Three wheels round a ball's path grip a 40 mm table tennis ball and throw it at up to 15 m/s, and this ring is the tread of one wheel. It is held on a hub with a 12 mm spigot and three 7 mm posts on a 44 mm circle, between two 60 mm flanges that close to 18 mm; the wheel's axis lies 69.5 mm from the ball's, the housing leaves room for 21 mm in width and for 106 mm in diameter at the wheel's middle, narrowing to 105 mm at one edge of the tread, and the motor turns at up to 4,500 rpm with a peak of 0.08 N m. It must grip without marking the ball and run true, and 9,000 are needed a year.

A hard tread would touch the ball at a point and slip. I use elastic sponge with a moulded skin, 102 mm across, and the wheel's axis is set 68.5 mm from the ball's. The ring's radius of 51 mm then reaches 2.5 mm into the ball's surface, which lies 48.5 mm from the wheel's axis, so the foam wraps round the ball. At 4,500 rpm the tread runs at 24.0 m/s, well above the ball's 15.

At that speed a ring of 104 mm would rub on the housing. It would clear the narrow end by only 0.5 mm in radius, and a sponge of about 300 kg/m³ and 1 MPa, held by the flanges out to a radius of 30 mm, grows by about 0.6 mm. At 102 mm the gap is 1.5 mm, of which 0.9 mm is left at full speed. I ask the designer of the wheels' pivoting mounts to have each one set 1 mm nearer the ball at assembly, so that the foam still reaches in by 2.5 mm. That takes nearly all of the 1.1 mm that the mount can move toward the ball, so it can no longer make up for wear, and a worn ring must be replaced.

The ring is 20 mm wide when free, and the flanges squeeze it by 2 mm. Its bore of 11.2 mm and its three holes of 6.2 mm are each 0.8 mm tight, so it sits without play. The posts carry the torque: 0.08 / 0.022 = 3.6 N in all.

It is pressed from a weighed charge in a mould that parts at one edge, so no seam or gate lies on the tread. Chamfers of 1.5 mm relieve both outer edges.

The model, in CadQuery:

```python
"""Foam ring. At its free size: hub and disc squeeze it, and its holes grip their posts."""

import cadquery as cq

WHEEL_D = 102  # leaves room in the housing for the foam's growth at speed
WHEEL_W = 20
HUB_D = 12
POST_D = 7
POST_PCD = 44
FOAM_GRIP = 0.8
FOAM_EDGE = 1.5

result = (
    cq.Workplane("XY", origin=(0, 0, -WHEEL_W / 2))
    .circle(WHEEL_D / 2)
    .extrude(WHEEL_W)
    .edges("%CIRCLE")
    .chamfer(FOAM_EDGE)
    .faces(">Z")
    .workplane(origin=(0, 0, 0))
    .hole(HUB_D - FOAM_GRIP)
    .faces(">Z")
    .workplane(origin=(0, 0, 0))
    .polarArray(POST_PCD / 2, 60, 360, 3)
    .hole(POST_D - FOAM_GRIP)
)
```
